Inside a tap changer's cylinder, two rollers per phase ride round this fixed ring and open two vacuum interrupters in turn.

- Cylinder bore: radius 190 mm. Ten wall screws at 36°, one at each tap: M8, with a 10 mm shoulder reaching 1 mm inside the bore. They are live at their taps' potentials, 1,500 V a step.
- Rollers: 24 mm across, crowned treads 8 mm wide, centred 6 mm above (transition) and below (main) the ring's mid-plane, ±1.5 mm. At a tap they rest at radius 170 mm.
- Levers: 53 mm to the interrupter's stem; 42 mm (transition) and 54 mm (main) to the roller. Stems lift 4 mm after 1 mm of play.
- The transition interrupter must be open from 6° to 12° past each tap, anticlockwise from above, the main one from 24° to 30°, never both, in either direction.
- Roller force: (127 N spring + 60 N vacuum) × 53/42 = 236 N.
- Oil at 100 °C, filled under vacuum; no trapped air.
- 900 a year.

A metal ring would short all ten taps through its screws, so this one is milled from glass-epoxy laminate. It is 20 mm high and 189.9 mm in radius, and slides down the bore with 0.1 mm to spare.

Each half of the height is one track at radius 170 mm, with a lobe after every tap. The transition lobes run from about 1° to 17.5° and the main lobes from about 18.5° to 35°. With the play in the levers, one interrupter has closed before the other opens. Every lobe is symmetrical, so stepping back lifts the stems alike, but it opens the main interrupter first.

The lifts differ because the levers do: 4 × 53/42 − 1 = 4.0 mm at the transition stem, and 5 × 53/54 − 1 = 3.9 mm at the main one. The ring also fits upside down, with the same timing but the wrong lifts: 5 × 53/42 − 1 = 5.3 mm at the transition stem and only 4 × 53/54 − 1 = 2.9 mm at the main one. So its upper face carries the word TOP, engraved 8 mm high and 0.3 mm deep, which still shows once the ring is in the bore.

The screws' shoulders enter shallow counterbores and locate the ring. The 6.8 mm core holes run right through, so no air stays behind the screws. They open between the tracks, where the crowned treads don't bear.

The part in build123d (millimetres):

```python
"""Cam ring."""

import math
from build123d import *

BORE_R = 190
WALL_HOLE = 10.2
TAPS = 10
PITCH = 360 / TAPS
CAM_R, CAM_T, CAM_FOOT_R, CAM_CREST_R = 170, 20, 8, 30
MAIN_LOBE, MAIN_LIFT = (18.5, 25, 28.5, 35), 5  # degrees past a tap
TRANSITION_LOBE, TRANSITION_LIFT = (1, 7.5, 11, 17.5), 4
MARK_R, MARK_DEPTH = 180, 0.3
MARK = [(-8, 3.5, 6, 1), (-8, 0, 1, 8),  # the strokes of T, O and P: middle, width and height
        (-2.5, 0, 1, 8), (2.5, 0, 1, 8), (0, 3.5, 6, 1), (0, -3.5, 6, 1),
        (5.5, 0, 1, 8), (8, 3.5, 6, 1), (8, 0, 6, 1), (10.5, 2, 1, 4)]
DOWN = (Align.CENTER, Align.CENTER, Align.MAX)


def polar(r, az, *rest):
    return (r * math.cos(math.radians(az)), r * math.sin(math.radians(az)), *rest)


def radial(az, r, z):
    """A place whose z points away from the axis and whose x points down."""
    return Rot(0, 0, az) * Pos(r, 0, z) * Rot(0, 90, 0)


def outline(points, plane=Plane.XY):
    """A closed sketch; a third number rounds that corner."""
    with BuildSketch(plane) as flat:
        with BuildLine():
            Polyline(*[p[:2] for p in points], close=True)
        make_face()
        for radius in sorted({p[2] for p in points if len(p) > 2}):
            corners = flat.vertices()
            fillet([min(corners, key=lambda v: math.dist((v.X, v.Y), p[:2])) for p in points if p[2:] == (radius,)], radius)
    return flat.sketch


def section(*points):
    """Half a section as (radius, height), to be revolved about z."""
    return outline(points, Plane.XZ)


def holes(places, diameter, depth):
    with Locations(*places):
        Cylinder(diameter / 2, depth, align=DOWN, mode=Mode.SUBTRACT)


def blind_holes(places, diameter, depth):
    """They end in the drill's point."""
    with BuildPart(mode=Mode.PRIVATE) as hole:
        revolve(section((0, 0), (diameter / 2, 0), (diameter / 2, -depth), (0, -depth - 0.3 * diameter)), Axis.Z)
    with Locations(*places):
        add(hole.part, mode=Mode.SUBTRACT)


def cam_track(lobe, lift):
    """The room inside one track: a circle with a lobe after each tap."""
    rise, top, leave, fall = lobe
    with BuildSketch() as flat:
        with BuildLine():
            for az in (k * PITCH for k in range(TAPS)):
                Line(polar(CAM_R, az + rise), polar(CAM_R - lift, az + top))
                CenterArc((0, 0), CAM_R - lift, az + top, leave - top)
                Line(polar(CAM_R - lift, az + leave), polar(CAM_R, az + fall))
                CenterArc((0, 0), CAM_R, az + fall, PITCH + rise - fall)
        make_face()
        for r, rounding in ((CAM_R, CAM_FOOT_R), (CAM_R - lift, CAM_CREST_R)):
            fillet([v for v in flat.vertices() if abs(math.hypot(v.X, v.Y) - r) < 0.01], rounding)
    return flat.sketch


with BuildPart() as p:
    Cylinder(BORE_R - 0.1, CAM_T, rotation=(0, 0, PITCH / 2))
    extrude(cam_track(MAIN_LOBE, MAIN_LIFT), -CAM_T, mode=Mode.SUBTRACT)
    extrude(cam_track(TRANSITION_LOBE, TRANSITION_LIFT), CAM_T, mode=Mode.SUBTRACT)
    holes([radial(k * PITCH, BORE_R, 0) for k in range(TAPS)], 8, 16)
    holes([radial(k * PITCH, BORE_R, 0) for k in range(TAPS)], 6.8, BORE_R - CAM_R + 2)  # drilled through between the tracks, so that no air stays behind the screw
    blind_holes([radial(k * PITCH, BORE_R, 0) for k in range(TAPS)], WALL_HOLE, 2)
    with BuildSketch(Plane(Rot(0, 0, PITCH / 2) * Pos(MARK_R, 0, CAM_T / 2) * Rot(0, 0, -90))):  # TOP: upside down, the ring would fit but swap the lifts
        for x, y, width, height in MARK:
            with Locations((x, y)):
                Rectangle(width, height)
    extrude(amount=-MARK_DEPTH, mode=Mode.SUBTRACT)

result = p.part
```
